Design the handle by which one person lifts the front of a weight bench and wheels it away.

It belongs on the front leg, a steel tube 50 mm deep, 75 mm wide and 2 mm thick, which leans 10 degrees with its foot forward. Datum: the point on the leg's front face 296 mm above the floor. The handle leaves the leg there. The leg may be drilled to suit you.

The hand holds a foam sleeve 132 mm long with a 23 mm bore, which must be stretched by 1 to 3 mm to stay put. Its outside is 32 mm. Keep at least 45 mm between sleeve and leg for the fingers, over the sleeve's full length. Open ends will get push-in plugs.

Count on a 400 N forward pull at the middle of the grip. We build 20,000 benches a year, one handle each.

A 25 mm steel tube stretches the sleeve by 2 mm and bends on an ordinary draw bender. One bend is enough. A level straight comes out of the leg, turns through 80 degrees and runs down parallel to the leg, so finger room is the same all along. With the grip's axis 67 mm from the leg's face, 51 mm stays free.

The pull acts 106 mm below the level straight: 400 N x 106 mm = 42 N·m. With a 1.5 mm wall the modulus is 614 mm³ and the stress 69 MPa, well inside S235.

The level straight is 100 mm long. It passes through both walls of the leg and stands out 23 mm behind, so two welds about 50 mm apart share the moment, where a single one would twist a 2 mm wall. The bend's radius is 50 mm, twice the diameter. The lower straight is 129 mm, so the tube ends 3 mm inside the sleeve.

The model, in OpenSCAD:

```openscad
// Handle. The origin is where the axes of its two straights meet.

$fn = 96;
BEND_FN = 180;
eps = 0.01;

LEAN = 10;
HANDLE_D = 25;
HANDLE_BEND = 50;
HANDLE_WALL = 1.5;
HANDLE_STUB = 100;
GRIP_L = 132;
CAP_SUNK = 3;  // the tube ends inside the grip
HANDLE_L = GRIP_L - CAP_SUNK;
HANDLE_TANGENT = HANDLE_BEND * tan((90 - LEAN) / 2);

// A round bar along the handle's axis, longer by over at both ends.
module bar(d, over = 0) {
    translate([HANDLE_TANGENT - eps, 0, 0])
        rotate([0, 90, 0])
            cylinder(d = d, h = HANDLE_STUB + eps + over);

    translate([HANDLE_TANGENT, 0, -HANDLE_BEND])
        rotate([90, 0, 0])
            rotate(90)
                rotate_extrude(angle = 90 - LEAN, $fn = BEND_FN)
                    translate([HANDLE_BEND, 0])
                        circle(d = d, $fn = 96);

    rotate([0, LEAN, 0])
        translate([0, 0, -HANDLE_TANGENT - HANDLE_L - over])
            cylinder(d = d, h = HANDLE_L + eps + over);
}

module handle() {
    difference() {
        bar(HANDLE_D);
        bar(HANDLE_D - 2 * HANDLE_WALL, over = 1);
    }
}

handle();
```
